- The beam swings a whole exoskeleton leg sideways about a fore-and-aft pivot behind the pelvis, 17° up and 15° down, with 2° of overrun.
- Datum: pivot axis; y outward, z up, x along the axis from mid-beam.
- It hangs in a fork 50 mm wide. Bearings and shims leave 41 mm between them at the 20 mm pivot shaft; the roller cages need 39 mm diameter clear.
- An actuator comes down from above. Its rod end (eye 28 mm, ball 14 mm wide, bore 10 mm) is centred at y 89, z −10. A fixed 46 mm cap round the rod ends at z 42.
- The hip arm bolts to a face at y 151.5: four M8 at x ±13, z ±12; two 6 mm dowels at x ±13, z 0.
- Covers: M3 from above at y 141, from below at y 45.
- Load: 3.5 kN at the rod end; bending there reaches 399 N m.
- Two a year.

The beam must be strong in bending, yet let an actuator rod into its middle. I mill it from 7075-T6, first the profile from the side, then the slot for the rod end.

It is 46 mm wide, which leaves 2 mm a side in the fork, and 44 mm high. Round the rod it drops to a web 22 mm high. The outer shoulder stands 37 mm beyond the pin, so that it still passes the 46 mm cap with the beam 19° up.

A slot 14.2 mm wide takes the ball, and a 10 mm cross bore takes its pin, which two M5 set screws lock from below. This is the weakest section: 399 N m on about 1,790 mm³ gives 223 MPa, under half of the alloy's yield.

The hub is 41 mm long, with 39 mm recesses for the roller cages. A window between hub and slot saves weight where the bending is lower.

CAD program (OpenSCAD, mm):

```openscad
// Hip beam.
// About the abduction pivot: x fore and aft, y outward.

$fn = 96;
eps = 0.01;

HIP_X = 298;
ABDUCT_X = 105;  // abduction pivot
PITCH = [[3, 0.5], [8, 1.25]];
TAP_DRILL = [[3, 2.5], [8, 6.8]];
LEAD_IN = 0.5;
DOWEL_D = 6;
ARM_Z = [-53.5, -41.5];
BALL_W = 14;
PIN_D = 10;
HIP_LEVER = 89;
HIP_PIN_Z = -10;
ROD_SLOT = [42, BALL_W + 0.2, 5.5];  // length, width, corner radius
// the beam's heights round the rod end; set screws under its pin
BEAM_WEB = [-22, 0];
PIN_LOCKS = [-15, 15];
BEAM_W = 46;
BEAM_H = 44;
BEAM_GAP = 2;
FORK = BEAM_W + 2 * BEAM_GAP;
PIVOT_BEARING = [20, 42, 12];
CONE_PROUD = 3;
SHIM = [28, 1.5];
BEAM_HUB = FORK - 2 * (CONE_PROUD + SHIM[1]);
BEAM_END = HIP_X + ARM_Z[1];
CORNER_SCREWS = [for (u = [-13, 13], v = [-12, 12]) [u, v]];
CORNER_DOWELS = [[-13, 0], [13, 0]];
BEAM_COVER_SCREWS = [[246, BEAM_H / 2], [150, BEAM_WEB[0]]];  // distance outward, height of the face

half = BEAM_H / 2;
end = BEAM_END - ABDUCT_X;
low = BEAM_WEB[0];
web = BEAM_WEB[1];

function unit(v) = v / norm(v);

// The points of one corner [x, y, radius] between its neighbours.
function corner_points(before, corner, after) =
    let (
        here = [corner[0], corner[1]],
        r = corner[2],
        back = unit([before[0], before[1]] - here),
        on = unit([after[0], after[1]] - here),
        bend = acos(back * on) / 2,
        centre = here + unit(back + on) * r / sin(bend),
        start = here + back * r / tan(bend) - centre,
        turn = sign(cross(on, back)) * (180 - 2 * bend),
        steps = ceil($fn * abs(turn) / 360)
    )
    r == 0 ? [here] : [
        for (i = [0:steps])
            let (a = turn * i / steps)
            centre + [start[0] * cos(a) - start[1] * sin(a),
                      start[0] * sin(a) + start[1] * cos(a)]
    ];

// A polygon through [x, y, corner radius].
module outline(corners) {
    n = len(corners);
    polygon([
        for (k = [0:n - 1])
            each corner_points(corners[(k + n - 1) % n], corners[k], corners[(k + 1) % n])
    ]);
}

module oblong(x, y, r = 0) {
    outline([[x[0], y[0], r], [x[1], y[0], r], [x[1], y[1], r], [x[0], y[1], r]]);
}

// Extrudes a sketch between two heights.
module slab(z0, z1) {
    translate([0, 0, z0])
        linear_extrude(height = z1 - z0)
            children();
}

// Holes from the face at z to their floor.
module holes(points, d, z, floor) {
    for (p = points)
        translate([p[0], p[1], z < floor ? z - eps : floor])
            cylinder(d = d, h = abs(z - floor) + eps);
}

// Blind threads from the face at z, drilled four pitches deeper; depth carries the direction.
module tapped(points, d, z, depth) {
    holes(points, d, z, z + depth);
    holes(points, lookup(d, TAP_DRILL), z, z + depth + sign(depth) * 4 * lookup(d, PITCH));
}

// Sketch (outward, up), height along x.
module side() {
    rotate([90, 0, 90]) children();
}

// Sketch (fore and aft, up), height along -y.
module rear() {
    rotate([90, 0, 0]) children();
}

module pivot_bore() {
    bore = PIVOT_BEARING[0];
    holes([[0, 0]], bore, -BEAM_HUB / 2, BEAM_HUB / 2 + eps);
    for (way = [0, 1])
        mirror([0, 0, way]) {
            holes([[0, 0]], 39, BEAM_W / 2, BEAM_HUB / 2);  // clears the cage of the rollers
            translate([0, 0, BEAM_HUB / 2 - LEAD_IN])
                cylinder(r1 = bore / 2, r2 = bore / 2 + LEAD_IN + eps, h = LEAD_IN + eps);
        }
}

module hip_beam() {
    long = ROD_SLOT[0];
    wide = ROD_SLOT[1];
    corner = ROD_SLOT[2];
    difference() {
        side() slab(-BEAM_W / 2, BEAM_W / 2)
            outline([
                [-half, low, half - 0.1],
                [end, low, 0],
                [end, half, 0],
                [HIP_LEVER + 37, half, 0],
                [HIP_LEVER + 37, web, 8.5],
                [HIP_LEVER - 25, web, 8.5],
                [HIP_LEVER - 33, half, 4],
                [-half, half, half - 0.1]
            ]);
        side() pivot_bore();
        slab(-30, 30)
            oblong([-wide / 2, wide / 2], [HIP_LEVER - long / 2, HIP_LEVER + long / 2], corner);
        side() holes([[HIP_LEVER, HIP_PIN_Z]], PIN_D, -30, 30);
        side() slab(-30, 30) oblong([22, 54], [-12.5, 13], 9);
        holes([for (x = PIN_LOCKS) [x, HIP_LEVER]], 5, low, HIP_PIN_Z);
        rear() tapped(CORNER_SCREWS, 8, -end, 16);
        rear() holes(CORNER_DOWELS, DOWEL_D, -end, 11 - end);
        for (s = BEAM_COVER_SCREWS)
            tapped([[0, s[0] - ABDUCT_X]], 3, s[1], -sign(s[1]) * 7);
    }
}

hip_beam();
```
